- Closes the encoder socket of a servo motor in storage and transit, until the cable is plugged in.
- It must push on and pull off by hand, without tools, and stay on when the motor is handled.
- The socket stands on a flat plinth of 20 × 15.6 mm; heights count from the plinth's top. The shroud is 9.4 × 12.2 mm and 7.4 high, narrowing by about 0.15 toward its top. Two screw ears beside it make a bar with round ends, 18.8 × 5 mm and 2.6 high.
- The contact pins end inside the shroud.
- Nothing else stands near it. 50,000 a year.

A soft TPE moulding can grip by stretch alone, so the cap needs no catch and the socket no extra feature.

The inside is stepped to suit what it covers. At the bottom it is 18.6 mm long, 0.2 under the ears. Higher up it closes to 11.6 mm across the shroud, about 0.45 under the shroud's top. Those two squeezes hold it on. In the other direction the cavity stays wide, so only two faces of the shroud rub and the cap comes off by hand.

The skirt is 1.0 to 1.7 mm thick at its ends and swells to 21.8 mm at 2 mm height, which gives fingers an edge to pull. The mould parts on that widest line. The crown is 1.8 mm thick and carries a small rounded nub.

The model, in CadQuery:

```python
"""Cap."""

import cadquery as cq

CAP_ROWS = [(0, 20.6, 15.8, 3.4), (0.8, 21.4, 16.1, 3.7), (2, 21.8, 16.2, 3.8), (3.2, 21.2, 16, 3.8), (4.4, 19.4, 15.7, 3.5),
            (5.6, 18.3, 15.4, 3.6), (6.7, 18.1, 15.2, 3.7), (7.7, 17.6, 14.7, 3.8), (8.6, 16.3, 13.4, 3.7), (9.2, 13.8, 10.9, 3.4)]
CAP_ROOM = [(0, 18.6, 13.2, 2), (2.9, 18.4, 13, 2), (4.8, 14.7, 11.7, 1.5), (7.4, 14.6, 11.6, 1.5)]  # grips the shroud and its ears
NUB_D, NUB_H = 6.8, 1.6


def rounded_loft(rows, ruled=False):
    wires = []
    for high, width, depth, corner in rows:
        outline = cq.Workplane("XY", origin=(0, 0, high)).rect(width, depth).val()
        wires.append(outline.fillet2D(corner, outline.Vertices()))
    return cq.Workplane(obj=cq.Solid.makeLoft(wires, ruled))


top = CAP_ROWS[-1][0]
body = rounded_loft(CAP_ROWS)
nub = (
    cq.Workplane("XZ")
    .moveTo(NUB_D * 0.75, top)
    .spline(
        [(NUB_D * 0.4, top + 0.35 * NUB_H), (NUB_D * 0.22, top + 0.82 * NUB_H), (0, top + NUB_H)],
        tangents=[(-1, 0.06), (-1, 0)],
        includeCurrent=True,
    )
    .lineTo(0, top)
    .close()
    .revolve(360, (0, 0, 0), (0, 1, 0))
)
room = rounded_loft(CAP_ROOM, ruled=True)

result = body.union(nub).cut(room)
```
